This beam spans a dispensing machine's bridge and carries a flat rail plate, 990 x 200, on its front. It rests on two columns, 150 wide and 100 deep, whose outer faces are 498 from the centre; each has a cable way of 90 x 70 centred 403 out. On top, right of centre, a cable chain is fixed at 330 with M3 screws 39.5 ahead of and 19.5 behind the mid-plane, and its leads come up from the right column. Thirteen hoses and leads, 85 wide as a row, leave upward 403 left and 32 behind the mid-plane, where the moving chain can't touch them. The travelling head weighs 20 kg, with its centre 210 ahead of the mid-plane, and 120 beams are needed a year.

The head hangs well forward, so it twists the beam with 200 N x 0.21 m = 42 N m. A closed tube resists that best: at 42,000 / (2 x 96 x 196 x 4) the shear is only 0.3 MPa. An open channel of the same wall would twist far more and let the head dip.

I take S235 tube, 200 high to back the whole rail plate and 100 deep to match the columns, with 4 mm walls. It is sawn to 996, flush with their outer faces.

The cable openings, 90 x 70, are milled over the columns, where the tube is supported: two below and one at the top right. At the top left a slot of 90 x 16 is enough for the row of hoses and keeps them behind the chain. Two M3 threads in the upper wall hold the chain.

The model, in OpenSCAD:

```openscad
// Beam.

$fn = 96;
eps = 0.01;

THICK = 2;
HALF = 500;
BEAM = [100, 200];
BOX_WALL = 4;
BOX_R = 8;
WALL_X = HALF - THICK;
BRIDGE_Y = 825;
DUCT_X = 403;  // cable way up each column
DUCT = [90, 70];
HOSE_SLOT_Y = 857;  // the row of hoses leaves the beam here, behind the chain
HOSE_SLOT = [DUCT[0], 16];
WINDOW_R = 6;
HEAD_X = -40;
BEAM_CHAIN_WIDTH = 50;
BEAM_CHAIN_UPPER = 175;
BEAM_CHAIN_LOWER = 480;
BEAM_CHAIN_END = 70;  // its moving end lies so far right of the head
BEAM_CHAIN_AT = [HEAD_X + BEAM_CHAIN_END - BEAM_CHAIN_UPPER, 815];
CHAIN_EAR = 4.5;
CHAIN_EAR_SETBACK = 5;
CHAIN_SCREW = 3;

BOTTOM = -BEAM[1] / 2;
TOP = BEAM[1] / 2 - BOX_WALL;

module rounded_rectangle(size, r) {
    offset(r = r)
        square([size[0] - 2 * r, size[1] - 2 * r], center = true);
}

// Extrudes an outline through the wall whose underside is at z.
module through_wall(x, y, z) {
    translate([x, y, z - eps])
        linear_extrude(BOX_WALL + 2 * eps)
            children();
}

module box_section() {
    difference() {
        rounded_rectangle(BEAM, BOX_R);
        rounded_rectangle([for (size = BEAM) size - 2 * BOX_WALL], BOX_R - BOX_WALL);
    }
}

module beam() {
    difference() {
        rotate([90, 0, 90])
            linear_extrude(2 * WALL_X, center = true)
                box_section();

        for (side = [-1, 1])
            through_wall(side * DUCT_X, 0, BOTTOM)
                rounded_rectangle(DUCT, WINDOW_R);

        through_wall(DUCT_X, 0, TOP)
            rounded_rectangle(DUCT, WINDOW_R);

        through_wall(-DUCT_X, HOSE_SLOT_Y - BRIDGE_Y, TOP)
            rounded_rectangle(HOSE_SLOT, WINDOW_R);

        // screws of the chain's fixed end
        for (side = [-1, 1])
            through_wall(BEAM_CHAIN_AT[0] + BEAM_CHAIN_LOWER - CHAIN_EAR_SETBACK,
                         BEAM_CHAIN_AT[1] - BRIDGE_Y + side * (BEAM_CHAIN_WIDTH / 2 + CHAIN_EAR),
                         TOP)
                circle(d = CHAIN_SCREW);
    }
}

beam();
```
